This small gear takes a gear motor's torque to a robot's wheel. It must run quietly in a living room, and come off by hand, because it covers the motor's mounting screws. Yearly need: 80,000.

All distances are from the motor's mounting face. The shaft is 3 mm with a flat (2.5 mm across it) and ends at 10 mm. The screw heads reach 3.1 mm.

It drives an internal ring of 64 teeth, module 0.7, 20°, profile shift 0.3, with a tip radius of 21.95 mm. The centres are 17.15 mm apart. The ring's teeth run from 5.1 to 12.1 mm, with a lead-in at the near end. Inside them a rim of the wheel, of 20.6 mm inner radius, starts at 10.9 mm, and the wheel's disc at 12.1 mm.

The wheel is slid on over the pinion blind. Stall torque is 40 mN·m; the ratio should be a little over 4.

Fifteen teeth give 64/15 = 4.27 and fit the 17.15 mm centres exactly. The same profile shift of 0.3 as the ring's keeps that distance and thickens the small teeth at the root.

At stall the tooth force is 40 / 5.25 = 7.6 N. Over about 4 mm of full contact, with a form factor of 0.3, that is 9 MPa, light work for PA6. Nylon also runs quietly, and moulding gives the teeth at no extra cost.

The teeth are 6 mm wide, from 4 to 10 mm, so they clear the screw heads. Their outer ends are bevelled by 0.5 mm, to find the ring as the wheel slides on.

A closed hub, 5.6 mm across and 1.2 mm thick, bottoms on the shaft's end and sets the depth. Only the last 1.5 mm of the D-shaped bore grips, by 0.03 mm; the rest is free, so the pinion pulls off.

CAD program (FreeCAD, mm):

```python
"""Pinion. z runs out along the shaft; z = 0 is the near end of the teeth, 4 mm from the motor's mounting face."""

import math
import FreeCAD as App
import Part
from FreeCAD import Vector

FIT = 0.1  # half of this is the play across the free part of the bore
MODULE = 0.7
PINION_TEETH = 15
SHIFT = 0.3
DEDENDUM = 1.45
BACKLASH = 0.2
TOOTH_LEAD = 0.5
PINION_W = 6
PINION_HUB_D, PINION_HUB, PINION_GRIP, PINION_PRESS = 5.6, 1.2, 1.5, 0.03
MOTOR_SHAFT = 3
MOTOR_FLAT = 2.5


def polar(r, angle):
    return Vector(r * math.cos(math.radians(angle)), r * math.sin(math.radians(angle)), 0)


def gear_outline(teeth, thickness, r_in, r_out, turn=0):
    """Involute teeth of 20 degrees between two radii; thickness is taken on the pitch circle."""
    pitch = MODULE * teeth / 2
    base = pitch * math.cos(math.radians(20))
    involute = lambda r: math.tan(a := math.acos(min(base / r, 1))) - a
    half = lambda r: math.degrees(thickness / 2 / pitch + involute(pitch) - involute(r))
    start = max(r_in, base)
    flank = (start, (start + r_out) / 2, r_out)
    edges = []
    for k in range(teeth):
        mid = turn + 360 * k / teeth
        low, high = ([polar(r, mid + way * half(r)) for r in flank] for way in (-1, 1))
        foot_low, foot_high = (polar(r_in, mid + way * half(r_in)) for way in (-1, 1))
        if start > r_in:
            edges.append(Part.LineSegment(foot_low, low[0]).toShape())
        edges.append(Part.Arc(*low).toShape())
        edges.append(Part.LineSegment(low[-1], high[-1]).toShape())
        edges.append(Part.Arc(*reversed(high)).toShape())
        if start > r_in:
            edges.append(Part.LineSegment(high[0], foot_high).toShape())
        edges.append(Part.LineSegment(foot_high, polar(r_in, mid + 360 / teeth - half(r_in))).toShape())
    return Part.Face(Part.Wire(edges))


TOOTH = MODULE * (math.pi / 2 + 2 * SHIFT * math.tan(math.radians(20)))

root, tip = (MODULE * (PINION_TEETH / 2 + SHIFT + depth) for depth in (-DEDENDUM, 1))
pinion = gear_outline(PINION_TEETH, TOOTH - BACKLASH / 4, root, tip, 180).extrude(Vector(0, 0, PINION_W))

# the teeth's lead-in
lead = Part.Face(Part.makePolygon([
    Vector(tip - 2 * TOOTH_LEAD, 0, PINION_W + TOOTH_LEAD),
    Vector(tip + TOOTH_LEAD, 0, PINION_W - 2 * TOOTH_LEAD),
    Vector(tip + TOOTH_LEAD, 0, PINION_W + TOOTH_LEAD),
    Vector(tip - 2 * TOOTH_LEAD, 0, PINION_W + TOOTH_LEAD),
]))
pinion = pinion.cut(lead.revolve(Vector(0, 0, 0), Vector(0, 0, 1), 360))

# the closed hub bottoms on the shaft's end
hub = Part.makeCylinder(PINION_HUB_D / 2, PINION_HUB, Vector(0, 0, PINION_W))
pinion = pinion.fuse(hub).removeSplitter()

# The N20's 3 mm D shaft drives by its flat. Only its end is gripped, lightly, so the pinion pulls off to free the motor's screws.
for play, depth in ((-PINION_PRESS, PINION_W), (FIT / 2, PINION_W - PINION_GRIP)):
    r = (MOTOR_SHAFT + play) / 2
    flat = MOTOR_FLAT - (MOTOR_SHAFT - play) / 2
    x = math.sqrt(r**2 - flat**2)
    left, right = Vector(-x, flat, 0), Vector(x, flat, 0)
    bore = Part.Face(Part.Wire([
        Part.Arc(left, Vector(0, -r, 0), right).toShape(),
        Part.LineSegment(right, left).toShape(),
    ]))
    pinion = pinion.cut(bore.extrude(Vector(0, 0, depth)))
pinion = pinion.cut(Part.makeCone(MOTOR_SHAFT / 2 + 0.4, 0.8, 0.8))

result = pinion.removeSplitter()
Part.show(result)
```
